Lower front cross member of a welded bench, 50 a year. It fits between two 50 mm square side members whose inner faces are 1,074 mm apart, flush with them above and below.

Datum: left end, on the rail's centre line.
- Two fork pockets, 150 mm wide, are welded beneath at 252 and 822 mm.
- A 50 mm square post stands on top at 537 mm.
- Two anchor lugs are welded behind at 152 and 922 mm.
- Two tracks for a pull-out tray rest on top. Each is held by one M6 screw from above, at 54 and 494 mm, 10 mm in front of the centre line. Each presses down with about 220 N when the tray is out.

When a truck lifts the bench, each end of the rail hangs with 613 N. Count that double for shock.

Lifting decides the section. The ends hang 177 mm outside the pockets' edges, so the doubled load bends the rail with 1,226 × 0.177 = 217 N m.

A 50 × 50 × 3 mm tube in S235 matches the side members. Where a screw hole weakens its top wall, its modulus is still about 6,900 mm³, which gives 31 MPa.

The track screws can't have loose nuts, because the tube is closed once welded. A 3 mm wall is also too thin for a good M6 thread. So the top wall gets two 9 mm holes for blind rivet nuts, set once the frame is powder coated. They pass through that wall only; the bottom stays whole.

The tube is sawn square to 1,074 mm and drilled before welding.

The part in build123d (millimetres):

```python
"""Front rail, drawn on end: z runs along it from its left end, y points to its top and x to its back. FRONT, along which the holes are drilled, is thus down through the top wall."""

from collections import namedtuple
from build123d import *

RIVET_NUT = (9, 13, 1.5, 11.5)
Z = (0, 0, 1)
FRONT = (0, -1, 0)
Bore = namedtuple("Bore", "at along d depth tap pitch thread sink ream blind", defaults=(0, 0, 0, 0, False, False))
TUBE = 50
TUBE_WALL = 3
TUBE_CORNER = 5
LEG_X = (73, 1197)
LOWER_Y = (83, 685)
INSIDE_X = (LEG_X[0] + TUBE / 2, LEG_X[1] - TUBE / 2)
TRACK_X = (140, 604)
TRACK_Y = (58, 690)
TRAY_MID = sum(TRACK_Y) / 2
TRACK_SCREW = (12, 301)


def outline(points, plane=Plane.XY):
    """A closed sketch through corners (u, v) or (u, v, radius)."""
    with BuildSketch() as sketch:
        with BuildLine():
            Polyline(*[p[:2] for p in points], close=True)
        make_face()
        for u, v, radius in (p for p in points if len(p) > 2):
            fillet(sketch.vertices().sort_by_distance((u, v, 0))[0], radius)
    return plane * sketch.sketch


def rectangle(u0, v0, u1, v1, radius=0):
    return [(u, v, radius) if radius else (u, v) for u, v in ((u0, v0), (u1, v0), (u1, v1), (u0, v1))]


def plain(at, along, d, depth, ream=False, blind=False):
    return Bore(tuple(at), tuple(along), d, depth, ream=ream, blind=blind)


def drill(bores):
    """Cuts the holes into the part that is being built; threads stand at their major diameter."""
    tools = []
    for b in bores:
        mouth = Plane(b.at, z_dir=b.along)
        tools.append(Solid.make_cylinder(b.d / 2, b.depth, mouth))
        if b.tap:
            tools.append(Solid.make_cylinder(b.tap / 2, b.thread, mouth))
        if b.blind:
            tools.append(Solid.make_cone(b.d / 2, 0, 0.3 * b.d, mouth.offset(b.depth)))
        if b.sink:
            tools.append(Solid.make_cone(b.sink / 2, b.d / 2, (b.sink - b.d) / 2, mouth))
    add(tools, mode=Mode.SUBTRACT)


def end_edges(piece):
    """The edges of the lowest and of the highest face."""
    faces = piece.faces().sort_by(Axis.Z)
    return faces[0].edges() + faces[-1].edges()


def plate(corners, thickness, bores=(), windows=(), edge_break=0):
    with BuildPart() as piece:
        extrude(outline(corners), thickness, dir=Z)
        for window in windows:
            extrude(outline(window), thickness, dir=Z, mode=Mode.SUBTRACT)
        if edge_break:
            chamfer(end_edges(piece), edge_break)
        if bores:
            drill(bores)
    return piece.part


def tube_section(width):
    """The outside and the bore."""
    u, v = width / 2, TUBE / 2
    return rectangle(-u, -v, u, v, TUBE_CORNER), rectangle(TUBE_WALL - u, TUBE_WALL - v, u - TUBE_WALL, v - TUBE_WALL, TUBE_CORNER - TUBE_WALL)


LONG_RAIL_LEN = INSIDE_X[1] - INSIDE_X[0]
TRACK_SCREW_X = (TRACK_X[0] + TRACK_SCREW[0], TRACK_X[1] - TRACK_SCREW[0])
FRONT_RAIL_BORES, BACK_RAIL_BORES = ([plain((TRAY_MID + way * TRACK_SCREW[1] - y, TUBE / 2, x - INSIDE_X[0]), FRONT, RIVET_NUT[0], TUBE_WALL) for x in TRACK_SCREW_X] for way, y in zip((-1, 1), LOWER_Y))
length = LONG_RAIL_LEN
width = TUBE
bores = FRONT_RAIL_BORES
edge_break = 0

outside, bore = tube_section(width)

result = plate(outside, length, bores, [bore], edge_break)
```
